A 70 g battery is strapped on top of a quadcopter's deck and must not slide during flips or hammer the deck on landing, when it presses down with up to 110 N. The part between them is stuck to a flat deck 19.2 mm wide, and may overhang its edges by up to 1 mm. Measured from the part's centre (x across, y rearward), it has to leave open two pairs of 2.2 mm holes at (±10, 11.5) and (±10, -10.1), and a curved slot in the deck that comes back to y = -19.3 on the centreline. It works outdoors in dry weather; 300 a year.

Grip and some give both point to rubber. I cut the pad by laser from 2.5 mm sheet, 40.6 mm long and 19.4 mm wide at its ends, so there it supports the battery over the full width of the deck.

The sides draw in to 16.2 mm at the middle, which keeps the edge clear of the four holes. A tapered bay in each end leaves the deck's slot open at the front, and makes the pad the same both ways round. An oval opening 18 x 4.8 mm runs along the centre.

About 510 mm² remains in plan, so 110 N presses with 0.2 MPa, which rubber takes easily. The same laser engraves a diamond tread in the top, with lines 0.3 mm wide and deep at 2.2 mm pitch. The underside stays smooth for the adhesive.

CAD program (CadQuery, mm):

```python
"""Battery pad."""

import cadquery as cq

PAD_T = 2.5
PAD_SLOT = (18, 4.8)
PAD_QUARTER = [(8.1, 10.5), (9.7, 15.5), (9.7, 20.3), (6.5, 20.3), (3.2, 14.5)]
TREAD_LINES, TREAD_PITCH, TREAD_W, TREAD_DEPTH = 19, 2.2, 0.3, 0.3


def both_sides(half):
    return [*half, *[(-x, y) for x, y in reversed(half) if x]]


half = [*[(x, -y) for x, y in reversed(PAD_QUARTER)], *PAD_QUARTER]

pad = (
    cq.Workplane("XY")
    .polyline(both_sides(half))
    .close()
    .extrude(PAD_T)
    .edges("|Z")
    .fillet(0.6)
    .faces(">Z")
    .workplane(origin=(0, 0, 0))
    .slot2D(*PAD_SLOT, angle=90)
    .cutThruAll()
)

for angle in (45, -45):  # diamond tread
    tread = (
        cq.Workplane("XY", origin=(0, 0, PAD_T))
        .transformed(rotate=(0, 0, angle))
        .rarray(TREAD_PITCH, 1, TREAD_LINES, 1)
        .rect(TREAD_W, 60)
        .extrude(-TREAD_DEPTH)
    )
    pad = pad.cut(tread)

result = pad
```
